- Stops a walk-behind truck's control arm when it is pulled back 80° from upright.
- Datum: the arm's pivot; x forward, z up.
- The arm swings between two cheeks, 80 mm apart and 10 mm thick. They reach back to x = −95, and holes for the stop can be cut in them.
- Arm: a channel 70 mm wide, open to the rear. Its two 3 mm edges lie 27 mm behind the pivot line and are straight from 42 to 100 mm up the arm.
- Under the stop lies a foot plate, its top at z = −24.
- Load: 400 N at the arm's upper end, 490 mm from the pivot.
- 200 a year.

The further out the arm lands, the smaller the force. At 76 mm up the arm it is 400 × 490 / 76 = 2.6 kN, and the stop still has almost 10 mm of cheek behind it. That puts its centre at x = −80, z = −18.

Round bar needs only sawing, and it meets the arm's edges at the same angle whichever way it is turned. A 10 mm bar clears the foot plate by 0.7 mm; a 12 mm one would run into it.

The arm touches only with its two edges, each about 6.5 mm from a cheek. So 1.3 kN a side bends the bar with roughly 86 MPa, well within S355.

It is 100 mm long, flush with the cheeks' outer faces, where it is welded.

CAD program (FreeCAD, mm):

```python
"""Low stop, drawn along z from the middle of one end. In place it lies level across the truck, with its axis at the second place in TILLER_STOPS: x and z from the arm's pivot."""

import math
import FreeCAD as App
import Part
from FreeCAD import Vector

TILLER_RANGE = 80
FORK_GAP, TILLER_CHEEK_T = 80, 10
FORK_OVER = FORK_GAP + 2 * TILLER_CHEEK_T
ARM_FRONT = 25
ARM_REAR = 27


def swung(point, angle):
    """A point of the tiller arm, from the pivot, with the arm pulled back by angle."""
    c, s = math.cos(math.radians(angle)), math.sin(math.radians(angle))
    return point[0] * c - point[1] * s, point[0] * s + point[1] * c


TILLER_STOPS = [(12, (ARM_FRONT + 6, 37)), (10, swung((-ARM_REAR - 5, 76), TILLER_RANGE))]  # diameter and place
outer = TILLER_STOPS[1][0]
length = FORK_OVER

result = Part.makeCylinder(outer / 2, length, Vector(0, 0, 0), Vector(0, 0, 1))
Part.show(result)
```
